- One of two upright cross walls in a camera robot's carriage. They carry the frame under the arm down to the deck.
- Datum: carriage middle y = 0, deck top z = 0. The wall's inner face is at x = 225.
- Top: frame underside at z = 417.5, reaching y = ±280.
- Sides: two girders, inner faces at y = ±370, 171 high.
- Two 10 mm tower plates end on its inner face at y = 215 to 225 on both sides, full height.
- Load: 7 kN·m in its plane, its half of the arm's estimated tipping moment.
- Cables pass at y = ±295, z = 110, and in the middle between z = 90 and 316.
- Room: a fork pocket starts at x = 240. A sloping hood runs from y = ±512 at z = 251 to ±285 at z = 442.
- 50 a year, indoors.

A flat plate with openings needs only a laser and a hand-held chamfering tool, so this is 10 mm S235, cut and welded to the deck, girders, tower plates and frame.

It fills the 740 between the girders up to z = 300, then slopes in to 540 at the top. A square corner at y = 370 would run through the hood, which has come in to about 314 at that height. The 540 top also leaves 10 of the frame on each side for the weld.

The top edge and the line through the side holes are about equally weak: 10 × 540²/6 = 486,000 mm³, so 7 kN·m gives 14 MPa. Strength is no issue, and the middle can be opened for cables and hands. That window is 280 by 260 with 60 mm corners. Two 80 mm holes at y = ±295 pass the side cables. The laser leaves sharp edges on the window, both holes and the free sides above the girders, which can cut a hand or chafe through a cable, and some cables carry 415 V. So all edges are broken by 0.5 on both faces before the wall is welded in. Where it is joined, the welds cover the break.

At 10 thick it stays 5 clear of the fork pocket.

The model, in CadQuery:

```python
"""Bulkhead, drawn lying flat: x here is the carriage's y, y is the height above the deck, and z = 0 is the inner face."""

import cadquery as cq

BASE_Z = 745  # floor to the arm's base face
SKIM = 0.5  # taken off seats and mounting faces after welding
EDGE_BREAK = 0.5  # on cut edges that a hand or a cable meets
GAUGE = 750
TUBE_D = 140
TUBE_Z = 121
SEAT_H = 21 - SKIM
RAIL_Z = TUBE_Z + TUBE_D / 2 + SEAT_H
BLOCK_H = 48
RIB_T = 10
DECK_T = 20
DECK_Z = RAIL_Z + BLOCK_H - SKIM
DECK_TOP = DECK_Z + DECK_T
FRAME = (275, 280)
FRAME_T = 25 - SKIM
MOUNT_T = 25 - 2 * SKIM
FRAME_TOP = BASE_Z - MOUNT_T

TOWER_H = FRAME_TOP - FRAME_T - DECK_TOP

half = [(GAUGE / 2 - RIB_T / 2, 0), (GAUGE / 2 - RIB_T / 2, 300), (FRAME[1] - 10, TOWER_H)]
window = cq.Workplane("XY", origin=(0, 200, 0)).rect(280, 260).extrude(RIB_T).edges("|Z").fillet(60)

result = (
    cq.Workplane("XY")
    .polyline(half + [(-y, z) for y, z in half[::-1]])
    .close()
    .pushPoints([(-295, 110), (295, 110)])
    .circle(80 / 2)
    .extrude(RIB_T)
    .cut(window)
    .faces("<Z or >Z")
    .edges()
    .chamfer(EDGE_BREAK)  # outline, window and holes, before welding
)
```
